Close the front of the connector box on a welding robot's foot. The box end measures 96 × 132 mm, with M4 threads at ±42 across and ±60 up from its centre, which is the datum.

Two things mount on the outside:
- a battery lid, 92 × 62 mm, centred 23 mm up, with M3 screws at ±41.5 across and ±20 up from the lid's centre. Its 72 × 52 mm circuit board goes in and out with it;
- a bought cable entry frame, 92 × 44 mm, centred 32 mm down, with M4 screws on 82 × 35 mm. The cables fill 76 × 25 mm of it.

An earth lug, 9 mm across, goes on the inside face at 26 across and 58 up, under an M4 screw. The screw's lock nut, 7 mm across flats, sits on the outside. The cables pull lightly on the frame. Expect dust and spatter at floor level. Quantity: 300 a year.

This is a flat cover with two windows, so I laser-cut it from 3 mm 5052 sheet. No tool is needed, and a change of cable frame costs only a new cutting file.

The upper window is 74 × 54 mm and gives the board 1 mm on every side. The lower one is 80 × 27 mm, 2 mm clear of the cables at the sides and 1 mm above and below. A 14.5 mm bar is left between them, and at least 8 mm at the edges, so the plate stays stiff and lid and frame both have a landing.

Lid and frame screw straight into the sheet. Three millimetres hold six turns of M3 and four of M4, enough for a light lid and clamped cables, and no loose nuts fall into the box when the battery is changed. The earth hole is tapped too. The four holes to the box are 4.5 mm. Outer corners are rounded 2 mm.

The model, in FreeCAD:

```python
"""Box front plate. z = 0 is its outer face and z = 3 lies on the box end; x runs to the right as seen from inside the box, y up."""

import FreeCAD as App
import Part
from FreeCAD import Vector

CLEAR = {3: 3.4, 4: 4.5, 5: 5.5, 6: 6.6, 8: 9, 10: 11, 12: 13.5, 16: 18}


def holes(spots, d, depth, y=0):
    """Like holes in a face."""
    return [Part.makeCylinder(d / 2, depth, Vector(u, y + v, 0)) for u, v in spots]


def grid(width, height):
    return [(sx * width / 2, sy * height / 2) for sx, sy in ((1, 1), (-1, 1), (-1, -1), (1, -1))]


def oblong(width, height, radius, depth, x=0, y=0):
    box = Part.makeBox(width, height, depth, Vector(x - width / 2, y - height / 2, 0))
    corners = [e for e in box.Edges if abs(e.CenterOfMass.z - depth / 2) < 1e-6]
    return box.makeFillet(radius, corners)


BOX_W = 96
BOX_H = 132
BOX_PLATE = 3
BOX_SCREWS = grid(BOX_W - 12, BOX_H - 12)
BOX_PLATE_HOLES = holes(BOX_SCREWS, CLEAR[4], BOX_PLATE)
BOARD = (72, 52)
BOARD_UP = 23
LID_WINDOW = (BOARD[0] + 2, BOARD[1] + 2, 1)
LID_TAPS = holes(grid(83, 40), 3, BOX_PLATE, BOARD_UP)
ENTRY_WINDOW, ENTRY_UP = (80, 27, 5), -32
ENTRY_TAPS = holes(grid(82, 35), 4, BOX_PLATE, ENTRY_UP)
FRONT_EARTH_TAP = holes([(26, 58)], 4, BOX_PLATE)

plate = oblong(BOX_W, BOX_H, 2, BOX_PLATE)
plate = plate.cut(oblong(*LID_WINDOW, BOX_PLATE, 0, BOARD_UP))
plate = plate.cut(oblong(*ENTRY_WINDOW, BOX_PLATE, 0, ENTRY_UP))
plate = plate.cut(BOX_PLATE_HOLES + LID_TAPS + ENTRY_TAPS + FRONT_EARTH_TAP)

result = plate
Part.show(result)
```
